In the head of a band saw, the frame that carries the upper blade wheel hangs from a cross rail, which is the part wanted here. The rail meets the column's wall at one end and lies along the head's 4 mm back plate, and it reaches 507 mm from the column to the head's far side. Two shoulder screws with M10 threads 16 mm long carry the frame. They stand 180 and 264 mm from the column, at one height, and their shoulders seat on the rail's front. Behind each screw the back plate has a 13 mm hole, which clears its tip. Blade tension pulls them down with 2,600 N together; as the wheel sits in front, they are also pulled forward with about 900 N. Sag would upset the blade's tracking. A cable runs along the back plate, so keep everything higher than 40 mm above the screws free. We build 400 saws a year, with one rail each.

The rail works as a bracket from the column. The screws' middle is 222 mm out, so the moment is 2,600 x 0.222 = 577 N m.

I use a flat bar shape of S235, 80 mm high and 15 mm thick, standing on edge. Its section modulus is 15 x 80²/6 = 16,000 mm³, which gives 36 MPa without the back plate's help; the forward pull adds 900 x 222/(80 x 15²/6) = 67 MPa. The sag at the screws is then about 0.07 mm. At half the height it would be eight times that.

The 15 mm also serves the threads: the M10 screws engage over one and a half diameters, so no nuts are needed.

The top edge lies 35 mm above the screws and leaves the cable its strip. The outline is laser cut, the two holes are drilled and tapped in a jig, and the rail is powder coated with the welded frame.

The model, in OpenSCAD:

```openscad
// Upper rail, where it stands in the saw: x runs back from the frame's front,
// y from the blade's cutting run to the column, whose wall is at y = 430, and z up from the floor.

$fn = 96;

SKIN = 3;
PLATE = 4;
COLUMN_RIGHT = 430;
HEAD_RIGHT = -80;
HEAD_DEEP = 160;
RAIL_T = 15;
RAIL_H = 80;
UPPER_RAIL_Z = 1675;
RAIL_X = HEAD_DEEP - PLATE - RAIL_T;
BLADE_T = 0.65;
WHEEL_R = 208;
WHEEL_Y = WHEEL_R + BLADE_T / 2;
SLIDE_FRAME_HOLES = [for (y = [-42, 42]) [WHEEL_Y + y, UPPER_RAIL_Z + 5]];
eps = 0.01;

module block(x0, x1, y0, y1, z0, z1) {
    translate([x0, y0, z0])
        cube([x1 - x0, y1 - y0, z1 - z0]);
}

module head_rail(z) {
    difference() {
        block(RAIL_X, RAIL_X + RAIL_T, HEAD_RIGHT + SKIN, COLUMN_RIGHT, z - RAIL_H / 2, z + RAIL_H / 2);
        for (p = SLIDE_FRAME_HOLES)
            translate([RAIL_X - eps, p[0], p[1]])
                rotate([0, 90, 0])
                    cylinder(d = 10, h = RAIL_T + 2 * eps);
    }
}

head_rail(UPPER_RAIL_Z);
```
